- Job: cover the pedal of a floor-standing air valve so that falling tools don't tread it, yet let a shoe in from the front.
- Shoe: 110 mm wide, 60 mm high at the toe, heel on the floor. The tread's top is 38.7 mm above the base plate, and the pedal's toe is 176.5 mm from the plate's rear edge.
- Base plate: 145 × 170 mm, with M4 screws coming up at 62 mm each side of the middle, 10 and 160 mm from the rear edge. Nuts go on from inside.
- Tube fittings inside reach 53.3 mm each side of the middle and 42 mm above the plate. Tubes leave at the rear.
- Room: 160 mm wide and 138 mm above the plate.
- 3,000 a year; oily workshop air.

A shoe at the front and tubes at the rear call for a tunnel open at both ends. One laser-cut sheet of 1.5 mm DC01 with six bends gives it without a press tool or welds, and powder coat protects it.

The hood is 145 mm wide and 122 high outside. Inside it is 142 mm wide with 81.8 mm above the tread, so a 60 mm toe enters even when the shoe slopes up from its heel. The upper corners are 45° shoulders, 20 mm each way. The hood is 185 mm long and runs 15 mm past the base at the front. A hood as long as the base, 170 mm, would leave the last 6.5 mm of the pedal's toe exposed, and a tool falling there could tread the pedal. The longer hood covers the toe with 8.5 mm to spare; the holes are 10 and 160 mm from the rear edge, to match the base.

The flanges turn inward, which keeps the footprint as wide as the base. They are 17 mm wide and end 55.5 mm from the middle, clear of the fittings. Their 4.5 mm holes lie 5 mm from the start of the bend, so bending doesn't pull them oval. The flange tips have 2 mm corners.

The part in CadQuery (millimetres):

```python
"""Hood."""

import math
import cadquery as cq

WIDTH, BASE_L = 145, 170
LENGTH = BASE_L + 15  # runs past the base at the front, to cover the pedal's toe
HOOD_H, HOOD_T, SHOULDER, FLANGE, BEND_R, FLANGE_R = 122, 1.5, 20, 17, 1.5, 2
CORNER_X, CORNER_Y = 62, 10
CORNERS = [(x, y) for y in (CORNER_Y, BASE_L - CORNER_Y) for x in (-CORNER_X, CORNER_X)]
M4_CLEAR = 4.5


def slope(degrees):
    return math.tan(math.radians(degrees))


def mirrored(half):
    """An outline from its right half."""
    return half + [(-x, y) for x, y in reversed(half)]


def hood_line(inset):
    """The hood's closed section with sharp corners, inset from its outer skin."""
    x, top, cut = WIDTH / 2 - inset, HOOD_H - inset, SHOULDER - inset * (1 - slope(22.5))
    return mirrored([(x, inset), (x, top - cut), (x - cut, top)])


def hood_block(inset, radius):
    """The hood's section as a solid block with rounded bends."""
    return (
        cq.Workplane("XZ")
        .polyline(hood_line(inset))
        .close()
        .extrude(-LENGTH)
        .edges("|Y")
        .fillet(radius)
    )


opening = cq.Workplane("XY").box(WIDTH - 2 * FLANGE, LENGTH, HOOD_T, centered=(True, False, False))
holes = cq.Workplane("XY").pushPoints(CORNERS).circle(M4_CLEAR / 2).extrude(HOOD_T)

hood = (
    hood_block(0, BEND_R + HOOD_T)
    .cut(hood_block(HOOD_T, BEND_R))
    .cut(opening)
    .edges("|Z")
    .edges("<Z")
    .fillet(FLANGE_R)
    .cut(holes)
)

result = hood
```
